The elbow of a 6 kg robot holds two drives at right angles. Origin on the elbow axis; x along it, y forward, z up.

- Elbow reducer, x = −68: 120 mm spigot, twelve M6 on 133 mm, 6 mm pin. Motor, x = −26: 80 mm pilot, four M6 on 100 mm.
- Forearm spindle along y at x 0, z 100: seal 45 × 62 × 8, front at y = 87.
- Pinion shaft at (75.3, 79.8): bearing 12 × 24 × 6, same front.
- Roll motor at (73.6, 129.5), y = 56: 50 mm pilot, four M5 on 70 mm.
- Gears up to 141 mm across, closed by a plate at y = 144.
- Upper arm: x = −83. Its buffers stand 89 mm from the axis, to x = −71.

Peak elbow torque 412 N m; both gear rooms hold grease. A sheet bracket, a cable strap and a moulded hood screw on. Light weight matters. 300 a year.

Two grease rooms at right angles, with bored seats in their walls, make a cored casting. A356 in sand keeps it light, and 300 a year doesn't call for a die.

The reducer's ring is 148 mm across, with its spigot bore on one side and the motor's pilot on the other, 42 mm apart. The gear case stands above and in front. Its room follows the gears with 2.5 mm clearance instead of being a box, which leaves metal for ten M5 threads and a seal line round the opening. Behind the gears a raw floor at y = 89 would lie 1 mm from the first wheel, and sand can misplace it by as much. So the floor round the pinion shaft is milled to y = 87 over 91 mm, which gives the wheel 3 mm of room. The case's rear is at y = 82, which leaves at least 5 mm of metal; at y = 86 the milled floor would be 1 mm thick below z = 42. The pocket in the elbow's side ends at y = 80, so that its cutter passes the case.

The pinion shaft's rear bearing, the spindle's seal and the gear plate's pin holes are all machined from the front, to keep the gear centres true. The roll motor's pilot sets a gear centre too, but is bored from the rear. That mesh has 0.03 mm of backlash, which is gone once the centres close by 0.04 mm, so the pilot must lie within 0.02 mm of its place from the pinion shaft's bearing. The motor has 0.04 mm of play in that bore and could use up the other 0.02 mm, so it must be pushed away from the pinion shaft while its screws are tightened. Face grooves seal the motors.

A lug reaches to x = −81, 2 mm short of the arm, and meets one buffer as the elbow folds. An M10 thread takes a stop screw for the other. Pads carry the hood and the strap, and the reducer's face carries the bracket; the rib's three M5 threads are spare. Most milled faces get 3 mm of stock. In sharp inside corners the metal can tear as it cools, so blends of 4 mm fill three of them: from the ring to the elbow's side, from there to the wall, and from the wall's underside to the case. Gear case, wall and roll motor's pad have 1.2° of draft. Which other faces stand upright depends on how the foundry parts the mould, so the program leaves them plain, and the other corners too, among them the long ones round the elbow motor's boss and the roll motor's pad: the drawing asks the pattern maker for the same 1.2° and 4 mm there.

The part in CadQuery (millimetres):

```python
"""Elbow housing."""

import math
import cadquery as cq


def polar(radius, angle, centre=(0, 0)):
    return centre[0] + radius * math.cos(math.radians(angle)), centre[1] + radius * math.sin(math.radians(angle))


def circle_of(pcd, count, first=0, centre=(0, 0)):
    return [polar(pcd / 2, first + 360 * k / count, centre) for k in range(count)]


def rectangle(a0, a1, b0, b1, radius=0):
    return [(a0, b0, radius), (a1, b0, radius), (a1, b1, radius), (a0, b1, radius)]


def slip_bore(bearing):
    """The H7 seat of an outer ring that slides in by hand."""
    return bearing[1] + (0.01 if bearing[1] < 30 else 0.02)


def gear_radius(gear):
    module, teeth = gear
    return module * teeth / 2


def gear_tip(gear):
    module, teeth = gear
    return module * (teeth + 2)


ELBOW_OFFSET = 100
STOCK = 3
DRAFT = 1.2
BLEND = 4
LEAD_IN = 0.8
HOOD_WALL = 3
END_FLOAT = 0.3
PITCH = {5: 0.8, 6: 1, 10: 1.5}
DOWEL_DEPTH = 10
J3_MOTOR_PILOT, J3_MOTOR_PCD = 80, 100
J4_MOTOR_PILOT, J4_MOTOR_PCD = 50, 70
J3_REDUCER_SPIGOT, J3_REDUCER_CASE_PCD, J3_REDUCER_CASE_SCREW = 120, 133, 6
CASE_SCREWS = 12
BEARING_6901 = (12, 24, 6)
SEAL_45 = (45, 62, 8)
CORD = 2
GROOVE = 2.5
J3_SEAT, J3_RING, J3_RING_RIGHT, J3_BOSS, J3_MOTOR_FACE = -68, 148, -38, 142, -26
GEAR_CASE = [(x, ELBOW_OFFSET + z, 9) for x, z in ((-36, -83), (102, -83), (133, -42), (133, 38), (38, 88), (-38, 88), (-82, 40), (-82, -34))]
CASE_REAR = 82  # leaves 5 behind the milled floor
CASE_FRONT = 144
GEAR_ROOM_FLOOR = 87
WALL_REAR = 70
WALL_FRONT = 100
J4_MOTOR_FACE = 56
GEAR_PLATE_SCREWS = [(x, ELBOW_OFFSET + z) for x, z in ((31, 80), (-33, 80), (-75, 34), (-75, -30), (-32, -76), (32, -76), (98, -75), (126, -38), (125, 33), (80, 57))]
GEAR_PLATE_DOWELS = [(65, ELBOW_OFFSET - 76), (104, ELBOW_OFFSET + 42)]
PLATE_DOWEL_DEPTH = 9  # dowel and diamond pin each stand on their hole's floor, and the plate shuts them in
ELBOW_WALL, ELBOW_RIB = rectangle(-64, 116, 42, 178, 8), rectangle(64.5, 88, 41.5, 142, 4)
ELBOW_RIB_FACE, ELBOW_RIB_HOLES = 125, [(73, 54), (73, 95), (73, 134)]
FOLD_LUG, FOLD_LUG_FACE, FOLD_LUG_BACK = rectangle(80, 101, 12.5, 70, 2), -81, -44  # its underside meets a buffer when the elbow folds
ELBOW_SIDE = [(-72, 10), (71.5, 14), (67.5, 30.4, BLEND), (88, 45), (88, 173), (14, 173, 6), (14, 96, 14), (-72, 90, 6)]
ELBOW_SCOOP, ELBOW_SCOOP_FLOOR, WALL_HOLE = rectangle(35, CASE_REAR - 2, 132, 195, 9), -54, (105, 164)
ELBOW_ROOF = rectangle(J3_SEAT - STOCK, 36, 170, 178, 2)
TOP_PAD, TOP_PAD_FACE = rectangle(-33, 33, 90, CASE_FRONT + STOCK, 4), 197
STRAP_SCREWS = [(-20, 136), (23, 136)]
HOOD_LUG, ELBOW_HOOD_TOP_SCREW = rectangle(98, 114, 48, 80, 5), (106, 58)
ELBOW_HOOD_TOP = 182
ELBOW_HOOD_REAR = -78
ELBOW_HOOD_LOW_SCREW, ELBOW_HOOD_PAD = (-31.5, 12), rectangle(J3_RING_RIGHT - 2, J3_MOTOR_FACE, 6, 18)
BRACKET_FRONT = 32
BRACKET_SCREWS = [(22, 168), (22, 106)]
J3_STOP = (-52, 73)
J4_WHEEL, J4_PINION = (1, 139), (1, 17)  # module, teeth
J4_FIRST_WHEEL, J4_MOTOR_PINION = (0.7, 125), (0.7, 17)
J4_AXIS, J4_SHAFT_ANGLE = (0, ELBOW_OFFSET), -15
J4_SHAFT_AT = polar(gear_radius(J4_WHEEL) + gear_radius(J4_PINION), J4_SHAFT_ANGLE, J4_AXIS)
J4_MOTOR_AT = polar(gear_radius(J4_FIRST_WHEEL) + gear_radius(J4_MOTOR_PINION), 92, J4_SHAFT_AT)
J3_CASE_SCREWS = circle_of(J3_REDUCER_CASE_PCD, CASE_SCREWS, 15)
ELBOW_PORTS = [("-Z", -J3_BOSS / 2, (-33, 0), 37), ("-Z", GEAR_CASE[0][1], (0, 110), 13)]  # J3 out and J4 out
WAYS = {"+X": (1, 0, 0), "-X": (-1, 0, 0), "+Y": (0, 1, 0), "-Y": (0, -1, 0), "+Z": (0, 0, 1), "-Z": (0, 0, -1)}


def point(side, level, at=(0, 0)):
    """The point at that level along the side's axis; at gives the other two coordinates in the order x, y, z."""
    axis = "XYZ".index(side[-1])
    return (*at[:axis], level, *at[axis:])


def outward(side):
    return 1 if side[0] == "+" else -1


def seat(side, level, at=(0, 0)):
    """A place whose z points out of that side."""
    return cq.Location(cq.Plane(point(side, level, at), (0, 1, 0) if side[1] == "X" else (1, 0, 0), WAYS[side]))


def across(axis, level):
    return cq.Workplane({"X": "YZ", "Y": "XZ", "Z": "XY"}[axis], origin=point(axis, level))


def travel(axis, start, end):
    """The extrusion from one level to another; the XZ plane looks toward -y."""
    return start - end if axis == "Y" else end - start


def rounded(sketch, corners):
    """Draws a closed outline from corners (a, b) or (a, b, radius)."""
    last = None
    for before, here, after in zip([corners[-1], *corners], corners, [*corners[1:], corners[0]]):
        corner, radius = cq.Vector(*here[:2]), here[2] if len(here) > 2 else 0
        back = (cq.Vector(*before[:2]) - corner).normalized()
        on = (cq.Vector(*after[:2]) - corner).normalized()
        half = back.getAngle(on) / 2
        reach = radius / math.tan(half)
        start, end = corner + back * reach, corner + on * reach
        if last is None:
            sketch = sketch.moveTo(start.x, start.y)
        elif (start - last).Length > 1e-6:
            sketch = sketch.lineTo(start.x, start.y)
        if radius:
            middle = corner + (back + on).normalized() * (radius / math.sin(half) - radius)
            sketch = sketch.threePointArc((middle.x, middle.y), (end.x, end.y))
        last = end
    return sketch.close()


def prism(corners, axis, start, end, taper=0):
    """Extrudes a list of corners along an axis, from one level to another."""
    return rounded(across(axis, start), corners).extrude(travel(axis, start, end), taper=taper)


def disc(d, axis, start, end, at=(0, 0)):
    return across(axis, start).moveTo(*at).circle(d / 2).extrude(travel(axis, start, end))


def holes(side, level, at, d, depth, kind="drilled"):
    """Holes entered from one side at one level: a tap's hole goes on at the core size, a bored seat has a lead-in."""
    r = d / 2
    corners = [(0, 0), (r, 0), (r, -depth), (0, -depth)]
    if kind == "tapped":
        core, below = r - PITCH[d] / 2, depth + 2 * PITCH[d]
        corners[3:] = [(core, -depth), (core, -below), (0, -below)]
    if kind == "bored":
        corners[1:2] = [(r + LEAD_IN, 0), (r, -LEAD_IN)]
    hole = cq.Workplane("XZ").polyline(corners).close().revolve(360, (0, 0, 0), (0, 1, 0)).solids().val()
    return cq.Compound.makeCompound([hole.moved(seat(side, level, place)) for place in at])


def tapped(side, level, at, d, engaged):
    """Blind threads for screws that go in so far."""
    return holes(side, level, at, d, engaged + 2 * PITCH[d], "tapped")


def motor_groove(side, level, at, pilot):
    """A face groove that squeezes its cord by a fifth."""
    r = (pilot + 3 * CORD) / 2
    floor = level - outward(side) * 0.8 * CORD
    return (
        across(side[1], level)
        .center(*at)
        .circle(r + GROOVE / 2)
        .circle(r - GROOVE / 2)
        .extrude(travel(side[1], level, floor))
    )


def motor_screws(pcd, at):
    return circle_of(pcd, 4, 45, at)


def blend(a, b, way_a, way_b):
    """The outline that fills an inside corner, open toward those two ways; it is sunk a little into both walls."""
    a, b = a - 0.02 * way_a, b - 0.02 * way_b
    return [(a - way_a, b - way_b), (a + way_a * BLEND, b - way_b), (a + way_a * BLEND, b), (a, b, BLEND), (a, b + way_b * BLEND), (a - way_a, b + way_b * BLEND)]


# the pattern maker adds the other blends, and draft on the other upright faces
x, z = J4_MOTOR_AT
case = prism(GEAR_CASE, "Y", CASE_FRONT + STOCK, CASE_REAR, DRAFT).faces("<Y").edges().fillet(5)
elbow = (
    case
    .union(prism(ELBOW_WALL, "Y", WALL_FRONT, WALL_REAR - STOCK + 1, DRAFT))
    .union(prism(ELBOW_RIB, "X", 100, ELBOW_RIB_FACE))
    .union(prism(rectangle(x - 32, x + 32, z - 32, z + 32, 8), "Y", WALL_REAR, J4_MOTOR_FACE - STOCK, DRAFT))
    .union(prism(TOP_PAD, "Z", 170, TOP_PAD_FACE))
    .union(prism(HOOD_LUG, "Z", 165, ELBOW_HOOD_TOP - HOOD_WALL))
    .union(disc(J3_RING, "X", J3_SEAT - STOCK, J3_RING_RIGHT))
    .union(disc(J3_BOSS, "X", J3_RING_RIGHT, J3_MOTOR_FACE + STOCK))
    .union(prism(ELBOW_SIDE, "X", J3_SEAT - STOCK, J3_RING_RIGHT - 1))
    .union(prism(FOLD_LUG, "X", FOLD_LUG_FACE, FOLD_LUG_BACK))
    .union(prism(ELBOW_HOOD_PAD, "Y", ELBOW_HOOD_REAR + HOOD_WALL, -60))
    .union(prism(ELBOW_ROOF, "Y", BRACKET_FRONT + 1, WALL_REAR))
    .union(prism(blend(J3_RING_RIGHT - 1, WALL_REAR - STOCK + 1, 1, -1), "Z", 44, 172))  # between the elbow's side and the wall
    .union(prism(blend(CASE_REAR, ELBOW_WALL[0][1] + 0.5, -1, -1), "X", J3_RING_RIGHT - 2, 101))  # between the wall's underside and the case
)

# Round the J4 gears.
for d, at in ((gear_tip(J4_WHEEL), J4_AXIS), (gear_tip(J4_FIRST_WHEEL), J4_SHAFT_AT), (28, J4_MOTOR_AT)):
    elbow = elbow.cut(disc(d + 2 * 2.5, "Y", GEAR_ROOM_FLOOR + 2, CASE_FRONT + 30, at))
elbow = elbow.cut(disc(42, "Y", 40, GEAR_ROOM_FLOOR + 5, J4_AXIS))

reducer = (
    disc(110, "X", J3_SEAT - 25, -46)
    .faces(">X").edges().fillet(5)
    .union(disc(72, "X", -50, J3_MOTOR_FACE + 25))
)
elbow = elbow.cut(reducer)

# gear room
elbow = (
    elbow
    .cut(prism(rectangle(-95, 145, 5, 205), "Y", CASE_FRONT + STOCK, CASE_FRONT))
    .cut(holes("+Y", GEAR_ROOM_FLOOR + 2, [J4_AXIS], 84, 2))
    .cut(holes("+Y", GEAR_ROOM_FLOOR + 2, [J4_SHAFT_AT], 91, 2))  # under the whole first wheel
    .cut(holes("+Y", GEAR_ROOM_FLOOR, [J4_AXIS], SEAL_45[1], SEAL_45[2], "bored"))
    .cut(holes("+Y", GEAR_ROOM_FLOOR - SEAL_45[2], [J4_AXIS], 50, GEAR_ROOM_FLOOR - SEAL_45[2] - WALL_REAR + STOCK))
    .cut(holes("+Y", GEAR_ROOM_FLOOR, [J4_SHAFT_AT], slip_bore(BEARING_6901), BEARING_6901[2] + END_FLOAT, "bored"))
    .cut(holes("+Y", GEAR_ROOM_FLOOR - BEARING_6901[2], [J4_SHAFT_AT], 20, 1.5))
    .cut(tapped("+Y", CASE_FRONT, GEAR_PLATE_SCREWS, 5, 10))
    .cut(holes("+Y", CASE_FRONT, GEAR_PLATE_DOWELS, 5, PLATE_DOWEL_DEPTH))
)

# J4 motor
elbow = (
    elbow
    .cut(prism(rectangle(x - 40, x + 40, z - 40, z + 34, 8), "Y", J4_MOTOR_FACE - STOCK, J4_MOTOR_FACE))
    .cut(holes("-Y", J4_MOTOR_FACE, [J4_MOTOR_AT], J4_MOTOR_PILOT, 3, "bored"))
    .cut(holes("-Y", J4_MOTOR_FACE + 3, [J4_MOTOR_AT], 26, GEAR_ROOM_FLOOR - J4_MOTOR_FACE))
    .cut(motor_groove("-Y", J4_MOTOR_FACE, J4_MOTOR_AT, J4_MOTOR_PILOT))
    .cut(tapped("-Y", J4_MOTOR_FACE, motor_screws(J4_MOTOR_PCD, J4_MOTOR_AT), 5, 10))
)

# J3 reducer
elbow = (
    elbow
    .cut(prism(rectangle(-90, FOLD_LUG[0][0] - 2, -90, 195, 9), "X", J3_SEAT - STOCK, J3_SEAT))
    .cut(prism(ELBOW_SCOOP, "X", J3_SEAT - STOCK, ELBOW_SCOOP_FLOOR))
    .cut(holes("-X", J3_SEAT, [(0, 0)], J3_REDUCER_SPIGOT, 10, "bored"))
    .cut(tapped("-X", J3_SEAT, J3_CASE_SCREWS, 6, 11))
    .cut(tapped("-X", J3_SEAT, BRACKET_SCREWS, 5, 10))
    .cut(tapped("-X", J3_SEAT, [J3_STOP], 10, 18))
    .cut(holes("-X", J3_SEAT, [(J3_REDUCER_CASE_PCD / 2, 0)], J3_REDUCER_CASE_SCREW, DOWEL_DEPTH))
)

# J3 motor
elbow = (
    elbow
    .cut(holes("+X", J3_MOTOR_FACE + STOCK, [(0, 0)], 122, STOCK))
    .cut(holes("+X", J3_MOTOR_FACE, [(0, 0)], J3_MOTOR_PILOT, 4, "bored"))
    .cut(motor_groove("+X", J3_MOTOR_FACE, (0, 0), J3_MOTOR_PILOT))
    .cut(tapped("+X", J3_MOTOR_FACE, motor_screws(J3_MOTOR_PCD, (0, 0)), 6, 11))
)

# Ways (side, level, place, length) into a grease room, each tapped for a sunken M6 plug.
for side, level, at, length in ELBOW_PORTS:
    elbow = elbow.cut(holes(side, level, [at], 5, length)).cut(holes(side, level, [at], 6, 13, "tapped"))

# straps, hood and covers
elbow = (
    elbow
    .cut(tapped("+Z", TOP_PAD_FACE, STRAP_SCREWS, 6, 8))
    .cut(holes("+Z", ELBOW_HOOD_TOP - HOOD_WALL, [ELBOW_HOOD_TOP_SCREW], 5, 14))
    .cut(tapped("+X", ELBOW_RIB_FACE, ELBOW_RIB_HOLES, 5, 6))
    .cut(tapped("+Y", WALL_FRONT, [WALL_HOLE], 5, 8))
    .cut(tapped("-Y", ELBOW_HOOD_REAR + HOOD_WALL, [ELBOW_HOOD_LOW_SCREW], 5, 9))
)

result = elbow
```
